Each of the three ball screws in a benchtop router ends in a bearing that must be free to move lengthwise as the screw warms. Design what holds that bearing to its wall.

1. Bearing 6000: 26 mm outside, 8 mm wide, its inner face 12 mm from the wall. A circlip and the screw's tip follow it, to 1 mm from the wall.
2. The wall has two 5.5 mm holes, 43 mm apart about the screw's axis. M5 screws come through from outside and reach 8 to 10 mm past it.
3. The load is radial only: half the screw's weight, about 5 N, and what misalignment adds. The fitter runs the nut up close before tightening, to find the centre.
4. On one axis, oval shaft clamps, 47 x 28 mm, stand 43 mm to each side, 6 mm off the line of the screws, their inner ends turned 30° away from it. One has the head of its M4 pinch screw toward the bearing: the head's edge comes to 27.2 mm from the ball screw's axis, 0.6 mm off that line, and the head lies 7 to 14 mm from the wall.
5. Quantity: 180 a year. Indoors, some dust.

I cut the outline from 12 mm S235 plate by laser, then bore the seat and tap both lugs in one set-up, so the threads stay square to the bore. The thickness matches the bearing's inner face at 12 mm. The outer ring is seated over 7.5 of its 8 mm, and 4 mm remain toward the wall for circlip and screw tip.

The bore runs straight through at 26 mm H7 with no shoulder, because the ring has to slide. A 0.5 mm lead-in on the inner side helps the bearing in.

The body is 36 mm across, 5 mm of wall round the bearing, and tapers to 9 mm lugs. An 11 mm lug would stand only 0.2 mm from the head of a clamp's pinch screw, while the wall's holes let it shift 0.25 mm, so it could touch before the nut has found the centre. At 9 mm there is 1.2 mm at the head and 2 mm of steel round the M5 threads. There is no spigot: the clearance in the wall's holes lets the nut set the centre. The M5 threads are in the lugs, so no loose nuts are needed inside. It is blackened.

CAD program (CadQuery, mm):

```python
"""Floating flange. A 6000 bearing's outer ring slides in its H7 bore as the screw warms."""

import math
import cadquery as cq

LEAD_IN = 0.5
FLOATING_BEARING = (10, 26, 8, 15.1)
FLOATING_SEAT = 12
BEARING_FLANGE_D = 36
BEARING_PITCH = 43
BEARING_LUG = 9  # clears a clamp's pinch screw while the nut finds the centre


def pair(centre, pitch, angle=0):
    """Two points about a centre, on a line at that angle."""
    half = cq.Vector(pitch / 2, 0).rotateZ(angle) if False else (
        pitch / 2 * math.cos(math.radians(angle)),
        pitch / 2 * math.sin(math.radians(angle)),
    )
    return [(centre[0] + s * half[0], centre[1] + s * half[1]) for s in (-1, 1)]


def oval(middle, pitch, lug):
    """Outline of a two-bolt flange along x."""
    r, s = middle / 2, lug / 2
    cos = (r - s) / (pitch / 2)
    sin = math.sqrt(1 - cos**2)
    x = pitch / 2 + s * cos
    return (
        cq.Workplane("XY")
        .moveTo(-r * cos, r * sin)
        .threePointArc((0, r), (r * cos, r * sin))
        .lineTo(x, s * sin)
        .threePointArc((pitch / 2 + s, 0), (x, -s * sin))
        .lineTo(r * cos, -r * sin)
        .threePointArc((0, -r), (-r * cos, -r * sin))
        .lineTo(-x, -s * sin)
        .threePointArc((-pitch / 2 - s, 0), (-x, s * sin))
        .close()
    )


BEARING_BOLTS = pair((0, 0), BEARING_PITCH)

housing = (
    oval(BEARING_FLANGE_D, BEARING_PITCH, BEARING_LUG)
    .extrude(FLOATING_SEAT)
    .faces(">Z")
    .workplane(origin=(0, 0, 0))
    .hole(FLOATING_BEARING[1])
    .faces(">Z")
    .edges(cq.selectors.NearestToPointSelector((0, 0, FLOATING_SEAT)))
    .chamfer(LEAD_IN)
    .faces(">Z")
    .workplane(origin=(0, 0, 0))
    .pushPoints(BEARING_BOLTS)
    .hole(5)
)

result = housing
```
